We need the near half of a robot forearm's cover, smooth and wipeable, ten a year. Origin on the elbow axis; x toward the wrist, y up, and z = 0 where the far half meets yours.

The wrist cover starts at x = 676, round, 155 mm radius about y = 20. A round cap, 316 mm across, stands at (−84, −30) over the elbow motor. Two more caps close the rear. One sits above a plane through (−655, 100) that rises 5.6° toward the wrist, the other below a plane through (−712, −170) that falls 22°.

Inside, motors reach back to x = −647, and the casting reaches z = 124 near x = 600. A 24 mm hose leaves at the top between x = 500 and 640. The cover can be held by an M6 stud top at (−224, 80, 120) and an M6 screw coming through a rib at (290, −100, 10). It should come off quickly for service.

Two screws have to free this half, so it is one light shell from about x = −740 to 672, thermoformed in 4 mm ABS. It leans in from the parting plane, which lets it leave the tool.

The section changes smoothly from a deep, squarish tail round the motors to a half circle at the wrist. It is 158 mm deep at most, and at the front its inside clears the casting by about 27 mm. The front edge stops 4 mm short of the wrist cover.

The openings are routed. A 315 mm window sits under the elbow cap's foot. The two sloping planes cut the tail where the rear caps sit. Half of a 32 mm wide slot lets the hose out on the seam. One 20 mm hole takes a recessed cup for the screw at the stud. The second fixing is a post bonded inside, so no screw shows there. The rim is trimmed 0.1 mm short so the halves close.

The part in FreeCAD (millimetres):

```python
"""Forearm shell near."""

import math

import FreeCAD as App
import Part
from FreeCAD import Vector

WALL = 4
RIM = 0.1  # a formed rim is trimmed so far short of its seam
ROOM_PAST = 12  # how far the room in a shell runs past its rim
FORE_COVER_ROWS = [(-738, -262, 122, 128, 3), (-640, -275, 134, 140, 3.1), (-430, -288, 148, 155, 3.2), (-150, -292, 168, 158, 3.2), (70, -290, 176, 158, 3),
                   (250, -282, 174, 157, 2.6), (340, -250, 174, 156, 2.4), (410, -190, 174, 155, 2.2), (480, -152, 175, 155, 2.1), (580, -140, 175, 155, 2), (680, -135, 175, 155, 2), (800, -135, 175, 155, 2)]
FORE_TAIL_ROUND, FORE_TAIL_LEAN = 75, 9
TOP_CAP_SEAT, TOP_CAP_ANGLE = (-655, 100), 5.6
LOW_CAP_SEAT, LOW_CAP_ANGLE = (-712, -170), -22
ELBOW_MOTOR_AT = (-84, -30)
ELBOW_WINDOW = 157.7
FORE_COVER_END = 672
CUP_HOLE = 20
FORE_CUPS = [(-224, 80)]

TOP_CAP = App.Placement(Vector(*TOP_CAP_SEAT, 0), App.Rotation(Vector(0, 0, 1), TOP_CAP_ANGLE) * App.Rotation(Vector(1, 0, 0), -90))
LOW_CAP = App.Placement(Vector(*LOW_CAP_SEAT, 0), App.Rotation(Vector(0, 0, 1), LOW_CAP_ANGLE) * App.Rotation(Vector(1, 0, 0), 90))


def polar(radius, angle, about=(0, 0)):
    return about[0] + radius * math.cos(math.radians(angle)), about[1] + radius * math.sin(math.radians(angle))


def even(rows, stations):
    """Rows at even steps, on curves that pass through the given ones and never overshoot them."""
    steps = [math.hypot(b[0] - a[0], max(abs(v - u) for u, v in zip(a[1:4], b[1:4]))) ** 0.75 for a, b in zip(rows, rows[1:])]
    rates = [[(v - u) / h for u, v in zip(a, b)] for a, b, h in zip(rows, rows[1:], steps)]
    slopes = [rates[0], *([2 * p * q / (p + q) if p * q > 0 else 0 for p, q in zip(a, b)] for a, b in zip(rates, rates[1:])), rates[-1]]
    out = []
    for i in stations:
        s, k = i * sum(steps) / stations[-1], 0
        while k < len(steps) - 1 and s > steps[k]:
            s, k = s - steps[k], k + 1
        t, h = s / steps[k], steps[k]
        out.append([(1 + 2 * t) * (1 - t) ** 2 * a + t * (1 - t) ** 2 * h * p + t * t * (3 - 2 * t) * b + t * t * (t - 1) * h * q for a, b, p, q in zip(rows[k], rows[k + 1], slopes[k], slopes[k + 1])])
    return out


def nose(row, depth):
    """Rows that close an end over depth: a dome that keeps the section's fullness."""
    x, y0, y1, high, n = row
    y, out = (y0 + y1) / 2, []
    for angle in (max(6, 230 / high), 30, 42, 54, 66, 78, 90):
        along, f = polar(1, angle)
        out.append((x + depth * (1 - along), y + (y0 - y) * f, y + (y1 - y) * f, high * f, n))
    return out


def arch(x, y0, y1, high, n, draft=3, count=12):
    """Points at even steps over half a section, from y1 to y0, leaning in from the parting by the draft."""
    y, half, fine = (y0 + y1) / 2, (y1 - y0) / 2, []
    for k in range(401):
        across, up = polar(1, k * 180 / 400)
        rise = abs(up) ** (2 / n) * (0 < k < 400)
        fine.append((y + (half - math.tan(math.radians(draft)) * high * rise) * math.copysign(abs(across) ** (2 / n), across), high * rise))
    run = [0]
    for a, b in zip(fine, fine[1:]):
        run.append(run[-1] + math.dist(a, b))
    points = []
    for k in range(count + 1):
        s = run[-1] * k / count
        i = min(sum(r <= s for r in run), 400) - 1
        a, b = Vector(x, *fine[i]), Vector(x, *fine[i + 1])
        points.append(a + (b - a) * ((s - run[i]) / (run[i + 1] - run[i])))
    return points


def hull_net(rows, start, end, lean, stations):
    """The sections of a half body. start, end: how deep its ends are rounded; lean: degrees that its start leans forward."""
    rows = nose(rows[0], start) + rows[1:-1] + nose(rows[-1], -end)[::-1]
    fade = lambda x: max(0, 1 - (x - rows[0][0]) / (4 * start)) ** 2
    return [[p + Vector((p.y - rows[0][1]) * math.tan(math.radians(lean)) * fade(p.x), 0, 0) for p in arch(*row)] for row in even(rows, stations)]


def way(a, p, b):
    """The mean direction of a run of points at p."""
    return sum(((v - u).normalize() for u, v in ((a, p), (p, b)) if u is not v), Vector())


def hull(net, wall=0):
    """A smooth half body that runs past z = 0, lofted through its sections. With wall: the room inside it."""
    wires = []
    if wall:
        skin = max(hull(net).Faces, key=lambda face: face.Area)
        surface = skin.Surface
    for k, row in enumerate(net):
        back, ahead = net[max(k - 1, 0)], net[min(k + 1, len(net) - 1)]
        end, lean = (k == len(net) - 1) - (k == 0), (row[0].x - row[-1].x) / (row[0].y - row[-1].y)
        normals = []
        for i, p in enumerate(row):
            if wall and (lean or not end):
                u, v = surface.projectPoint(p, "LowerDistanceParameters")
                normals.append(skin.normalAt(u, v))
            else:
                normals.append(way(row[max(i - 1, 0)], p, row[min(i + 1, len(row) - 1)]).cross(way(back[i], p, ahead[i])).normalize())
        points = [p - n * wall for p, n in zip(row, normals)]
        for rim in (points[0], points[-1]):
            rim.z = min(rim.z, 0) - 0.5
        points += [points[i] + Vector(normals[i].x, normals[i].y, -ROOM_PAST) for i in (-1, 0)]
        if end:
            points = [Vector(row[0].x + (p.y - row[0].y) * lean - end * wall, p.y, p.z) for p in points]
        curve = Part.BSplineCurve()
        curve.interpolate(Points=points[:-2], Parameters=[float(i) for i in range(len(row))])
        wires.append(Part.Wire([curve.toShape(), *Part.makePolygon([*points[-3:], points[0]]).Edges]))
    return Part.makeLoft(wires, True, False, False, 8)


def rod(d, z_from, z_to, at=(0, 0)):
    return Part.makeCylinder(d / 2, z_to - z_from, Vector(*at, z_from))


def block(x0, x1, y0, y1, z0, z1):
    return Part.makeBox(x1 - x0, y1 - y0, z1 - z0, Vector(x0, y0, z0))


FAR = 4000

net = hull_net(FORE_COVER_ROWS, FORE_TAIL_ROUND, 100, FORE_TAIL_LEAN, [0, 0.3, *range(1, 40)])
shell = hull(net).cut(block(-FAR, FAR, -FAR, FAR, -FAR, RIM))
shell = shell.cut(hull(net, WALL))

hose_port = block(500, 640, 0, 300, -16, 16)
hose_port = hose_port.makeFillet(15, [e for e in hose_port.Edges if e.BoundBox.YLength > 299])

cuts = [block(-200, 900, -250, 250, 0, 200).transformed(seat.toMatrix()) for seat in (TOP_CAP, LOW_CAP)] + [block(FORE_COVER_END, FAR, -FAR, FAR, -FAR, FAR)]
cuts += [rod(2 * ELBOW_WINDOW, 0, FAR, ELBOW_MOTOR_AT), hose_port]
cuts += [rod(CUP_HOLE, 100, 200, spot) for spot in FORE_CUPS]  # for the screw cups
for tool in cuts:
    shell = shell.cut(tool)

result = shell
Part.show(result)
```
